- First and last gear in each leg of a sewer crawler, where a row of gears carries the drive down to a wheel.
- It sits on a shaft of 17.02 mm with a 5 × 5 × 10 mm round-ended key, on a seat 13 mm long between a bearing and a collar. It must not work loose.
- Its neighbour has module 2, 20 teeth, a 20 degree pressure angle and a 12 mm face, 40 mm from shaft to shaft. Both turn at the same speed.
- The case leaves a radius of 23 mm.
- Worst load: 24 N m on the first gear, when one wheel takes all the torque of its side (19 N m of it reach the wheel); 35 rpm, both directions, with shocks.
- Runs in grease, sealed from water.
- 1,200 a year.

Equal speed at 40 mm centres fixes 20 teeth of module 2. That is above the 17 below which hobbing would undercut the roots.

The face is 12 mm wide, the full width of the neighbour, and leaves 1 mm of the seat free. At 24 N m the teeth carry 24 / 0.020 = 1,200 N, about 156 MPa at the root. Case-hardened 16MnCr5 takes that with room for shocks, and its hard flanks suit slow running in grease.

The 17 mm bore is pressed on with 0.02 mm of interference, so the gear does not rock on its key when the drive reverses. If the key had to do it alone, it would take 2.8 kN on about 5 × 2 mm, or 280 MPa. The keyway leaves 6.7 mm of steel under the tooth roots.

A plain disc without a hub can be turned, broached and hobbed simply, then hardened and ground.

CAD program (FreeCAD, mm):

```python
"""Drop gear."""

import math
import FreeCAD as App
import Part
from FreeCAD import Vector


def polar(radius, angle):
    return Vector(radius * math.cos(math.radians(angle)), radius * math.sin(math.radians(angle)), 0)


KEYWAY = {4: (2.5, 1.8), 5: (3, 2.3), 6: (3.5, 2.8)}  # DIN 6885 depths in shaft and hub
LEAD_IN = 0.5
MODULE, TEETH, BACKLASH = 2, 20, 0.06  # backlash in modules, taken off the teeth of each gear, so a pair has twice this
GEAR_BORE = 17
GEAR_W = 12


def keyway(d, width, z0, z1):
    return Part.makeBox(d / 2 + KEYWAY[width][1], width, z1 - z0, Vector(0, -width / 2, z0))


def half_tooth(module, teeth, radius, backlash=BACKLASH):
    """Half the angle that a 20 degree involute tooth covers at a radius."""
    pressure = math.radians(20)
    there = math.acos(min(module * teeth / 2 * math.cos(pressure) / radius, 1))
    return math.degrees((math.pi / 2 - backlash) / teeth + math.tan(pressure) - pressure - math.tan(there) + there)


def spur_outline(module, teeth):
    """The section of a spur gear; a tooth stands on +x."""
    pitch = module * teeth / 2
    radii = max(pitch * math.cos(math.radians(20)), pitch - 0.8 * module), pitch + 0.1 * module, pitch + module

    def flank(k, side):
        return [polar(r, 360 * k / teeth + side * half_tooth(module, teeth, r)) for r in radii]

    edges = []
    for k in range(teeth):
        rising, falling = flank(k, -1), flank(k, 1)
        land = rising[2], polar(radii[2], 360 * k / teeth), falling[2]
        root = falling[0], polar(pitch - 1.25 * module, 360 * (k + 0.5) / teeth), flank(k + 1, -1)[0]
        edges += [Part.Arc(*arc).toShape() for arc in (rising, land, falling[::-1], root)]
    return Part.Face(Part.Wire(edges))


gear = spur_outline(MODULE, TEETH).extrude(Vector(0, 0, GEAR_W))
gear = gear.cut(Part.makeCylinder(GEAR_BORE / 2, GEAR_W))
gear = gear.cut(Part.makeCone(GEAR_BORE / 2, GEAR_BORE / 2 + LEAD_IN, LEAD_IN, Vector(0, 0, GEAR_W - LEAD_IN)))
gear = gear.cut(keyway(GEAR_BORE, 5, 0, GEAR_W))

result = gear
Part.show(result)
```
